A wheel gearbox in a mower needs an end plate that closes it and holds its motor in line with the gears. Heights count from the gear case's end face toward the motor.

- Motor: face at 8 mm, 42 mm diameter, 50 mm long, 360 g; 16 mm pilot; three M3 × 8 screws on a 13 mm radius at 30°, 150° and 270°, entering from the gear side, threads 6.5 mm deep.
- Gear case: 46 mm round, with a spigot 41 mm outside, 34.6 mm inside, 1 mm high, tapering 10° a side.
- Planets turn 0.2 mm from the end face, out to 18.6 mm radius.
- Three M3 tie screws on a 25 mm radius at 90°, 210° and 330°, heads on this part.
- Everything passes a 59.2 mm opening.
- Motor torque 0.13 N m at peak; jolts of 5 g.
- Dry, greasy on one side; 40,000 a year.

The loads are small: a 5 g jolt on the motor is 18 N at 33 mm, or 0.6 N m. What matters is alignment, so a moulding in glass-filled PA6 with both locating features in one piece does the job.

A 3 mm plate, 50.4 mm across, covers the gear case. An annular recess in it takes the case's tapered spigot, and a 16.15 mm bore takes the motor's pilot. From the plate a ring, a centre boss and three screw bosses rise to the motor's face at 8 mm. They replace a solid block, which would sink as it cools.

The planets run almost against the plate, so the motor screws sit in 6.4 mm pockets, 5 mm deep, with their heads 2 mm below the surface. That leaves 3 mm under each head and 5 mm of screw in the motor. The tie-screw ears reach 58.6 mm across, just inside the opening.

CAD program (CadQuery, mm):

```python
"""Motor adapter. The gear case's end face lies at z = 132.8 and the motor's face at z = 124.8, so the brief's heights count down from 132.8."""

import math
import cadquery as cq

MODULE = 0.7
RING = 51
STAGES = 3
GEAR_W = 7
CARRIER_T = 5
END_PLAY = 0.2
STAGE = GEAR_W + CARRIER_T + 2 * END_PLAY
RING_Y, RING_D, TIE_R, TIE_EAR, TIE_HOLE = (170 - STAGES * STAGE, 170), 46, 25, 4, 3.4
RING_SPIGOT, SPIGOT_PLAY = (41, 1, 10), 0.08  # diameter, height, taper; play on the diameter
MOTOR_Y = RING_Y[0] - 8
MOTOR = (42, 50)
MOTOR_PILOT = 16
MOTOR_SCREW_R = 13


def slope(degrees):
    return math.tan(math.radians(degrees))


def polar(r, degrees):
    return r * math.cos(math.radians(degrees)), r * math.sin(math.radians(degrees))


def post(d, z0, z1, draft=1.0, at=((0, 0),)):
    """A boss or a cored hole at each point: d across at z0, narrowing toward z1."""
    high = abs(z1 - z0)
    way = cq.Vector(0, 0, math.copysign(1, z1 - z0))
    if draft:
        solid = cq.Solid.makeCone(d / 2, d / 2 - high * slope(draft), high, dir=way)
    else:
        solid = cq.Solid.makeCylinder(d / 2, high, dir=way)
    return (
        cq.Workplane("XY", origin=(0, 0, z0))
        .pushPoints(at)
        .eachpoint(lambda loc: solid.moved(loc), useLocalCoordinates=True)
    )


def spaced(r, count, first=0):
    return [polar(r, first + 360 * k / count) for k in range(count)]


TIE_SCREWS = spaced(TIE_R, 3, 90)
MOTOR_SCREWS = spaced(MOTOR_SCREW_R, 3, 30)


def ring_recess(face):
    d, high, taper = RING_SPIGOT
    return post(d + SPIGOT_PLAY, face, face - high - 0.2, taper)


def make_motor_adapter():
    """Closes the gear case and carries the motor."""
    face = RING_Y[0]
    skirt = post(MOTOR[0] - 0.5, face - 2, MOTOR_Y).cut(post(MOTOR[0] - 7, face - 2, MOTOR_Y, -1))
    recess = ring_recess(face).cut(post(MODULE * (RING - 2), face, face - 2, -1))
    return (
        post(RING_D + 4.4, face, face - 3)
        .union(post(2 * TIE_EAR + 0.6, face, face - 3, 1, TIE_SCREWS))
        .union(post(MOTOR_PILOT + 5, face - 2, MOTOR_Y))
        .union(post(10, face - 2, MOTOR_Y, 1, MOTOR_SCREWS))
        .union(skirt)
        .cut(recess)
        .cut(post(MOTOR_PILOT + 0.15, MOTOR_Y, face, 0.6))
        .cut(post(6.4, face, MOTOR_Y + 3, 1, MOTOR_SCREWS))
        .cut(post(3.4, face, MOTOR_Y, 0, MOTOR_SCREWS))
        .cut(post(TIE_HOLE, face, face - 3, 0, TIE_SCREWS))
    )


result = make_motor_adapter()
```
